- The still half of a toy robot's claw. Together with a moving jaw it must close round a 20 mm ball and hold 20 g.
- Datum: the jaw pin's axis, with levels along it, upward from the forearm's axis; the claw's mid-plane runs fore and aft through it.
- The pin is 2 mm steel, knurled, and must be held fast in this part. The moving jaw turns on it above level -3.4. Its ends sit in 2.05 mm holes in the forearm's two tongues, below level -9.4 and above level 2.3.
- The forearm has a slot for this part's root, 6.2 mm wide, from level -9.37 to -5.53, which ends 20.4 mm behind the pin.
- The moving jaw shuts on the mid-plane, with 0.75 N at the tip.
- Children will pull at it and drop it.
- One per toy: 60,000 a year.

The slot and the pin between them can hold this jaw without a screw. A flat tail, 10 mm wide, 3.7 mm thick and 20 mm long, fills the slot, widened as below, with 0.1 mm or less on each side, and the pin stops it from sliding out. The pin's hole is 1.97 mm and 5.7 mm long, for a press fit, and ends 0.2 mm below the moving jaw.

The finger curves out and back to a tip 41 mm ahead of the pin, which leaves room for the ball. The curve alone leaves too much: the shut claw is open above and below, and a ball of up to 24 mm would drop through. So two upright ribs stand on the inner face, 1.2 mm thick, 15 and 23 mm ahead of the pin, and end 8 mm from the mid-plane. The moving jaw's designer is asked for the same two: a 20 mm ball meets all four, and holds the claw 7.5 degrees open. The spring then grips the ball, 19 mm ahead of the pin, with 31 / 19 = 1.6 N; at a friction of 0.3 the two jaws carry 1 N, and 20 g weighs 0.2 N. Closing 0.75 N at the tip bends the tail by 31 N mm, or 0.5 MPa, so rough play sets the section. ABS takes knocks and moulds cheaply, but it yields at some 40 MPa, which 22 N across the tip would bring to a 6 mm tail, all that a slot of 6.2 mm takes, and a child can pull harder. So the tail is 4 mm wider toward this finger's side: 10 mm wide, it bears 60 N. The forearm's designer is asked to widen the slot by the same 4 mm on that side, to 10.2 mm, for which the wrist has room.

The finger is 24 mm high and would sink if solid, so a pocket hollows it from below and leaves 3.4 mm at the top. If the pocket ended 6 mm short of the mid-plane, the tip, solid and 5 mm thick, would still sink: so it runs on until 1.6 to 1.9 mm of wall is left at the tip's end. The ribs on its back are steps that shrink away from the middle, where the mould parts, so no slide is needed.

The part in build123d (millimetres):

```python
"""Fixed jaw."""

import math
from functools import partial
from build123d import *

RIGHT = -1
PIN_D = 2
WRIST_S = 42.3
JAW_S = WRIST_S + 4.2
JAW_HALF = 12
JAW = [(4, 2.5, 0.6), (6.2, -0.6, 1), (11.5, 2, 2), (22.5, 13, 6), (20.5, 26, 8), (0.15, 41, 0.6), (0.15, 34.6, 0.6), (13.4, 23.6, 8),
    (15.2, 14.6, 6), (8, 8, 3), (4, 7.5, 0.6)]
JAW_POCKET = [(6, 3), (9.4, 3.3), (18.2, 12), (19.3, 15), (18, 22.6), (16.6, 24.9), (2.1, 36.3), (2.1, 34.8), (13.6, 25.4), (15.3, 22.4), (16.3, 15),
    (14, 11.1), (9.2, 6.9), (6, 6)]
GRIP_RIBS, GRIP_RIB_T, GRIP_X = (15, 23), 1.2, 8  # the ribs that grip a ball: ahead of the pin, thickness, from the mid-plane
X, Y, Z = Vector(1, 0, 0), Vector(0, 1, 0), Vector(0, 0, 1)
add = partial(add, clean=False)


def tan(degrees):
    return math.tan(math.radians(degrees))


def spot(axis, u, v, level):
    """The point at that level along an axis; u and v are the two other coordinates, in the order x, y, z."""
    return Vector(level, u, v) if axis is X else Vector(u, level, v) if axis is Y else Vector(u, v, level)


def outline(axis, points, level, r=0.0, inset=0.0):
    """A closed outline through corners (u, v) or (u, v, radius), moved in by inset."""
    corners = [Vector(p[0], p[1]) for p in points]
    hand = math.copysign(1, sum(a.cross(b).Z for a, b in zip(corners, corners[1:] + corners[:1])))
    bends = []
    for k, corner in enumerate(corners):
        a, b = (corner - corners[k - 1]).normalized(), (corners[(k + 1) % len(corners)] - corner).normalized()
        turn, radius = math.atan2(a.cross(b).Z, a.dot(b)), points[k][2] if len(points[k]) > 2 else r
        corner += Z.cross(a + b) * (hand * inset / (1 + a.dot(b)))
        radius = radius and max(radius - inset * math.copysign(1, turn * hand), 0.15)
        leg, rise = radius * abs(math.tan(turn / 2)), radius / math.cos(turn / 2) - radius
        bends.append([spot(axis, p.X, p.Y, level)
            for p in ((corner - a * leg, corner + (b - a).normalized() * rise, corner + b * leg) if leg > 1e-6 else (corner,))])
    edges = []
    for before, bend in zip(bends[-1:] + bends, bends):
        edges += [Edge.make_line(before[-1], bend[0])] + ([Edge.make_three_point_arc(*bend)] if len(bend) > 1 else [])
    return edges


def prism(axis, points, start, end, draft=1.0, r=0.0, inset=0.0):
    """An outline drawn at start and extruded along an axis to end; it narrows by the draft."""
    near, far = outline(axis, points, start, r, inset), outline(axis, points, end, r, inset + abs(end - start) * tan(draft))
    if not draft:
        return Solid.extrude(Face(Wire(near)), axis * (end - start))
    sides = []
    for a, b in zip(near, far):
        if a.geom_type == GeomType.LINE:
            sides.append(Face(Wire.make_polygon([a @ 0, a @ 1, b @ 1, b @ 0])))
        elif abs(abs((b.arc_center - a.arc_center).dot(axis)) - (b.arc_center - a.arc_center).length) < 1e-11:
            way = (a @ 0 - a.arc_center).cross(a % 0)
            sides.append(Face.revolve(Edge.make_line(a @ 0, b @ 0), math.degrees(a.length / a.radius), Axis(a.arc_center, way)))
        else:
            sides.append(Face.make_surface_from_curves(a, b))
    return Solid(Shell([Face(Wire(near)), Face(Wire(far)), *sides]))


def rod(axis, at, d, start, end, draft=0.5):
    """A round boss or core pin, d across at start."""
    place, length = Plane(spot(axis, *at, start), z_dir=axis * math.copysign(1, end - start), x_dir=spot(axis, 3, 4, 0)), abs(end - start)
    return Solid.make_cone(d / 2, d / 2 - length * tan(draft), length, place) if draft else Solid.make_cylinder(d / 2, length, place)


def cut(*tools):
    add(list(tools), mode=Mode.SUBTRACT)


HUB_T = (-3.4, 2)
FIXED_T = (-9.3, -5.6)
TAIL_S = JAW_S - 20


def jaw_pocket(hand):
    """Cores the jaw out from below."""
    return prism(Z, [(hand * x, -s) for x, s in JAW_POCKET], -JAW_HALF - 1, JAW_HALF - 3.4, 0.6, 0.4, -0.15)


def jaw(hand):
    """A curved finger about its pin, ribbed by steps along its back, and with upright ribs inside that grip a ball."""
    half = GRIP_RIB_T / 2
    for way in (-1, 1):
        for k in range(3):
            back = [(hand * (x - 0.5 * k * (1 < i < 5)), -s + 0.6 * k * (3 < i < 6), r) for i, (x, s, r) in enumerate(JAW)]
            add(prism(Z, back, way * k * JAW_HALF / 3, way * (k + 1) * JAW_HALF / 3, 12 if way * k == 2 else 1, inset=0.08 * k))
        # The grip's ribs are rooted in the wall, and the pocket trims what reaches through it
        add([prism(Z, [(hand * 17, -s - half), (hand * GRIP_X, -s - half, 0.5), (hand * GRIP_X, half - s, 0.5), (hand * 17, half - s)], 0,
            way * (JAW_HALF - 1), 0.5) for s in GRIP_RIBS])
    cut(jaw_pocket(hand))


def fixed_tail(end, draft, long=JAW_S - TAIL_S):
    """Wider toward the finger, for rough play; it flares into the finger's back, clear of the pocket."""
    return prism(Z, [(-7, long, 0.8), (3, long, 0.8), (3, -3.2, 2), (0.6, -7, 2), (-5.8, -7.2), (-5.8, -1.6), (-8.6, -1.6), (-7, 1.4, 2)],
        FIXED_T[1], end, draft)


with BuildPart() as finger:
    jaw(RIGHT)
    add([fixed_tail(FIXED_T[0], 0.7), fixed_tail(HUB_T[0] - 0.2, 0.7, 3.4)])
    cut(rod(Z, (0, 0), PIN_D - 0.03, -10, 10, 0))

result = finger.part
```
